- Closes the front of a small video-flown airplane and comes off by hand, for access to the gear behind it.
- Datum: nose tip at y = 0, y aft, z up from the ground.
- Joint to the fuselage at y = 50. The outline there is 60 mm wide, from z = 13.5 to 65, widest at z = 35.
- A fuselage stub stands 4 mm ahead of that joint, with its edge 3.8 mm inside the outer skin.
- Two magnets, 6 × 2 mm, lie flush in the stub's front at x = ±18.5, z = 35.
- A camera bracket on the stub fills x = ±13, z = 25 to 42, and reaches 18.5 mm forward. A receiver sits above it, up to z = 54.
- The front is closed as sold. An owner may later open it for a 12 mm lens at z = 33.5.
- It takes the first knock in a bad landing. Air up to 25 m/s pushes it on.
- 6,000 a year.

The nose has to take knocks, weigh little and leave room for a camera. I mould it in foam, drawn forward off a core that forms the whole inside.

The wall is 3.1 mm around the hollow. The rear socket is 4 mm deep and 3.6 mm inside the skin, which leaves 0.2 mm of play all round the stub. The stub locates the nose, so the magnets only have to hold it against handling; in flight the air presses it home.

Each magnet has a 6.2 mm seat in a 10 mm boss joined to the side wall. The bosses start at x = 13.5, just clear of the bracket. They begin at y = 15, within the solid foam, so the core draws out past them. At y = 20 the hollow already reaches about 2 mm farther out than their inner edge, and a boss that began there would leave a pocket ahead of it that traps the core. The socket's edge overhangs the hollow too, but by less than 0.5 mm, and the foam springs over that.

For the lens, a 13.5 mm bore runs forward from the hollow and stops 8 mm behind the tip. The front stays closed and solid as sold, and an owner who cuts the tip off finds the opening all but ready. The bore's centre is at z = 32.5, 1 mm under the lens's, so a lens that reaches into it needs 0.25 mm of foam trimmed away above it.

The part in build123d (millimetres):

```python
"""Nose."""

import math
from bisect import bisect
from itertools import accumulate
from build123d import *

WING_Z = 42
NOSE_Y = 50  # the joint to the fuselage
CANOPY_Y = 102  # the canopy's front edge
GLUE = 0.1
BODY = [(0, 1, 30, 32, 31, 2, 2), (1.5, 5.5, 26, 36, 31, 2, 2), (5, 10, 23, 39.5, 31, 2, 2), (11, 14.5, 20.5, 44, 31.5, 2.1, 2),
        (20, 19.5, 18, 49.5, 32, 2.2, 2), (32, 24.5, 16, 56, 33, 2.3, 2), (NOSE_Y, 30, 13.5, 65, 35, 2.5, 2), (72, 35.5, 11.5, 76, 37.5, 2.7, 2),
        (CANOPY_Y, 41, 8.5, 88.5, 41, 2.9, 2), (120, 43, 7, 95, WING_Z, 3, 2), (145, 45.5, 5, 102, WING_Z, 3, 2), (170, 47, 3.7, 107, WING_Z, 3.1, 2),
        (200, 48, 2.4, 110.5, WING_Z, 3.1, 2), (240, 48.5, 1.5, 112, WING_Z, 3.1, 2), (280, 48.5, 1.5, 110, WING_Z, 3, 2), (325, 48, 2.3, 102.5, WING_Z, 2.7, 2),
        (380, 46, 5, 90, WING_Z, 2.5, 2.1), (425, 43, 9, 80, WING_Z, 2.2, 2.2), (460, 40, 14, 72, WING_Z, 1.9, 2.3), (500, 35, 22, 63.5, WING_Z, 1.7, 2.4),
        (530, 28, 29.5, 57.5, 43, 1.7, 2.4), (564, 17, 42, 50, 45.5, 2, 2.2)]
LEAN = (7, 8)  # of the fuselage's sides, above and below the widest line
WALL = 3.1
SPIGOT_L = 4
BULKHEAD_T = 7.4
BULKHEAD_Y = NOSE_Y - SPIGOT_L
MAGNET_D, MAGNET_T, NOSE_MAGNET = 6, 2, (18.5, 35)
CAMERA_Z = 33.5
LENS_D = 12
KNOCK_OUT = 8


def between(rows, at, keys=None):
    """The row at that place, on curves that pass through all rows and never overshoot them."""
    keys = keys or [r[0] for r in rows]
    k = min(max(bisect(keys, at) - 1, 0), len(rows) - 2)
    rate = lambda i: [(b - a) / (keys[i + 1] - keys[i]) for a, b in zip(rows[i], rows[i + 1])]
    slope = lambda i: [2 * p * q / (p + q) if p * q > 0 else 0 for p, q in zip(rate(max(i - 1, 0)), rate(min(i, len(rows) - 2)))]
    h = keys[k + 1] - keys[k]
    t = min(max((at - keys[k]) / h, 0), 1)
    return [(1 + 2 * t) * (1 - t) ** 2 * a + t * (1 - t) ** 2 * h * p + t * t * (3 - 2 * t) * b + t * t * (t - 1) * h * q
            for a, b, p, q in zip(rows[k], rows[k + 1], slope(k), slope(k + 1))]


def even(rows, count, first=0, last=-1):
    """Rows at even steps along the surface, from one given row to another."""
    keys = [0, *accumulate(math.hypot(b[0] - a[0], max(abs(v - u) for u, v in zip(a[1:4], b[1:4]))) for a, b in zip(rows, rows[1:]))]
    return [between(rows, keys[first] + (keys[last] - keys[first]) * i / (count - 1), keys) for i in range(count)]


def tan(degrees):
    return math.tan(math.radians(degrees))


def hoop_points(y, half, low, high, mid, above, below, grow=0, lean=(0, 0), count=7):
    """A closed section across y: a superellipse above and below its widest line, with sides that lean in."""
    side = []
    for height, power, slope in ((low - grow - mid, below, lean[1]), (high + grow - mid, above, lean[0])):
        inward = min(tan(slope) * abs(height), 0.3 * half)
        turns = [(math.sin(k * math.pi / 400) ** (2 / power), abs(math.cos(k * math.pi / 400)) ** (2 / power)) for k in range(201)]
        fine = [((half + grow - inward * up) * out, mid + height * up) for up, out in turns]
        run = [0, *accumulate(math.dist(a, b) for a, b in zip(fine, fine[1:]))]
        quarter = [between(fine, run[-1] * k / count, run) for k in range(count + 1)]
        side += quarter[1:] if side else quarter[::-1]
    return [Vector(x, y, z) for x, z in side] + [Vector(-x, y, z) for x, z in side[-2:0:-1]]


def ring(points):
    return Wire([Edge.make_spline(points, periodic=True, parameters=list(range(len(points) + 1)))])


def hoop(*row, **shape):
    return ring(hoop_points(*row, **shape))


def inside(sections, wall, axis):
    """The points of a loft's sections, each moved in within its section's plane until a wall lies between it and the skin."""
    moved = []
    for k, section in enumerate(sections):
        steps = list(zip(sections, sections[1:]))[max(k - 1, 0):k + 1]
        points = []
        for i, point in enumerate(section):
            way = (point - section[i - 1]).normalized() + (section[(i + 1) % len(section)] - point).normalized()
            normals = [way.cross(after[i] - before[i]).normalized() for before, after in steps]
            flat = min((normal - axis * normal.dot(axis) for normal in normals), key=lambda v: v.length)  # where the skin is steepest
            points.append(point + flat * (wall / flat.length ** 2))
        moved.append(points)
    return moved


def hoop_lining(rows, wall, first, last, **shape):
    return Solid.make_loft([ring(points) for points in inside([hoop_points(*r, **shape) for r in rows], wall, Vector(0, 1, 0))[first:last]])


def flipped(shape):
    return shape.mirror(Plane.YZ)


NOSE_ROW = [r[0] for r in BODY].index(NOSE_Y)
NOSE_ROWS = even(BODY, 14, 0, NOSE_ROW)


def nose_skin():
    return Solid.make_loft([hoop(*r, lean=LEAN) for r in NOSE_ROWS])


def block(x0, x1, y0, y1, z0, z1):
    return Solid.make_box(x1 - x0, y1 - y0, z1 - z0, Plane((x0, y0, z0)))


def rod(d, start, end):
    way = Vector(end) - Vector(start)
    return Solid.make_cylinder(d / 2, way.length, Plane(start, z_dir=way))


def both(*shapes):
    return [*shapes, *map(flipped, shapes)]


def bulkhead(play):
    """The fuselage's stub, smaller all round by the play; with no play it cuts the nose's socket."""
    face = Face(hoop(*between(BODY, BULKHEAD_Y), grow=-WALL - 0.5 - play, lean=LEAN))
    return Solid.extrude(face, (0, BULKHEAD_T, 0))


def nose_room(wall=WALL):
    return hoop_lining(NOSE_ROWS, wall, 4, None, lean=LEAN)


x, z = NOSE_MAGNET
with BuildPart() as nose:
    add(nose_skin())
    # the bosses begin within the solid foam, so that no pocket ahead of them traps the core
    bosses = both(rod(MAGNET_D + 4, (x, 15, z), (x, NOSE_Y, z)).fuse(block(x, x + 12, 15, NOSE_Y, z - 4, z + 4)))
    add((nose_room() & block(-40, 40, 0, BULKHEAD_Y, 0, 80)).cut(*bosses), mode=Mode.SUBTRACT)
    add(bulkhead(0), mode=Mode.SUBTRACT)
    add(rod(LENS_D + 1.5, (0, KNOCK_OUT, CAMERA_Z - 1), (0, 20, CAMERA_Z - 1)), mode=Mode.SUBTRACT)
    add(both(rod(MAGNET_D + 2 * GLUE, (x, BULKHEAD_Y - MAGNET_T - GLUE, z), (x, NOSE_Y, z))), mode=Mode.SUBTRACT)

result = nose.part
```
